- Links a camera head to a hand grip and carries a phone clamp. 50 a year.
- Datum: the head joint's axis, which runs side to side.
- Head: two prongs 3 mm thick, 3.2 apart, with ends of 7.5 mm radius, on an M5 screw. The screw's dome nut, 8 mm across flats, must not turn.
- Grip: three prongs of the same thickness, gaps and radius, on a parallel M5 axis 4 mm behind and 20 below the datum.
- Phone clamp: a round foot of 14.5 mm, centred 24.5 mm behind the datum, its seat 7.5 above. A 1/4-20 screw, 12.7 long, comes from below and needs 7 mm of thread in the clamp.
- Both joints are set by hand over at least 80°.
- Load: a 20 N knock forward or back, 65 mm above the clamp's seat. The joints slip at about 1.5 N m.
- Outdoors, dry.

Three features point three ways: prongs forward, prongs down, and a deck to the rear. Printed upright in filament, some prong roots would lie across the layers and split when the screw squeezes them. Printed on its side, the slots would fill with supports. Sintered PA12 is nearly as strong in every direction and needs no supports.

The head's side has three prongs, 15.4 mm over all, and the grip's side has two. The slots are cut to 8.1 mm round each axis, which leaves 0.6 mm round the neighbours' ends as they turn. A boss 2 mm high on one outer prong has a hexagonal pocket, 8.2 across flats, for the dome nut.

The deck is 22 mm square and 5 thick, so the 12.7 mm screw still enters the clamp by 7.7. The knock bends the deck with 20 N × 65 mm = 1.3 N m. Beside the screw's 6.6 mm hole the section is 15.4 × 5 mm, so that is 20 MPa, half of what sintered PA12 bears. A solid web runs from the deck's front down to the grip's prongs.

The part in CadQuery (millimetres):

```python
"""Phone adapter. The head joint is the origin."""

import math
import cadquery as cq

FINGER_T, FINGER_GAP, FINGER_R, FINGER_HOLE, FINGER_ROOM = 3, 3.2, 7.5, 5.3, 8.1
FINGER_PITCH = (FINGER_T + FINGER_GAP) / 2
THREE_W = 3 * FINGER_T + 2 * FINGER_GAP
NUT_AF = 8
NUT_BOSS_D = 13
NUT_BOSS_H = 2
NUT_POCKET = NUT_AF + 0.2  # the dome nut is glued in
GRIP_JOINT = (4, -20)  # from the head joint
DECK_X, DECK_Z, DECK_SIDE, DECK_T = 24.5, FINGER_R, 22, 5


def side(y):
    """The plane across the product at y; it is drawn in x and z, and faces -y."""
    return cq.Workplane("XZ", origin=(0, y, 0))


def nut_boss(y):
    """The boss with a hexagonal pocket on the outer finger at y; its middle lies on the y axis."""
    out = cq.Vector(0, math.copysign(1, y), 0)
    plane = cq.Plane(origin=(0, y, 0), xDir=(1, 0, 0), normal=out)
    cone = cq.Solid.makeCone(NUT_BOSS_D / 2 + 0.7, NUT_BOSS_D / 2 - 0.3, NUT_BOSS_H, cq.Vector(0, y, 0), out)
    pocket = cq.Workplane(plane).polygon(6, NUT_POCKET / math.cos(math.pi / 6)).extrude(NUT_BOSS_H)
    return cq.Workplane(obj=cone).cut(pocket)


low_x, low_z = GRIP_JOINT
front, under = DECK_X - DECK_SIDE / 2, DECK_Z - DECK_T

adapter = (
    side(THREE_W / 2)
    .polyline([(0, FINGER_R), (low_x - FINGER_R, 0), (low_x - FINGER_R, low_z), (low_x + FINGER_R, low_z), (front + 5, under), (front + 4, DECK_Z)])
    .close()
    .extrude(THREE_W)
)
for joint in ((0, 0), GRIP_JOINT):
    adapter = adapter.union(side(THREE_W / 2).moveTo(*joint).circle(FINGER_R).extrude(THREE_W))

# deck for the phone clamp
deck = (
    cq.Workplane("XY", origin=(DECK_X, 0, under))
    .box(DECK_SIDE, DECK_SIDE, DECK_T, centered=(True, True, False))
    .edges("|Z")
    .fillet(1)
    .faces(">Z")
    .workplane()
    .hole(2 * 3.3)
)
adapter = adapter.union(deck)

for y in (-FINGER_PITCH, FINGER_PITCH):  # gaps for the head's two fingers
    gap = side(y + FINGER_GAP / 2)
    adapter = (
        adapter.cut(gap.circle(FINGER_ROOM).extrude(FINGER_GAP))
        .cut(
            gap.center(-FINGER_ROOM / 2, FINGER_ROOM)
            .rect(3 * FINGER_ROOM, 2 * FINGER_ROOM)
            .extrude(FINGER_GAP, combine=False)
        )
        .cut(
            side(y + FINGER_GAP / 2)
            .transformed(rotate=(0, 0, 15))
            .center(-FINGER_ROOM, 0)
            .rect(2 * FINGER_ROOM, 2 * FINGER_ROOM)
            .extrude(FINGER_GAP)
        )
    )

for y in (-2 * FINGER_PITCH, 0, 2 * FINGER_PITCH):  # room for the grip's three fingers
    adapter = adapter.cut(
        side(y + FINGER_GAP / 2)
        .center(low_x, low_z)
        .rect(3 * FINGER_ROOM, 2 * FINGER_ROOM)
        .extrude(FINGER_GAP)
    )

adapter = adapter.cut(
    side(THREE_W)
    .pushPoints([(0, 0), GRIP_JOINT])
    .circle(FINGER_HOLE / 2)
    .extrude(2 * THREE_W)
)
adapter = adapter.union(nut_boss(-THREE_W / 2))

result = adapter
```
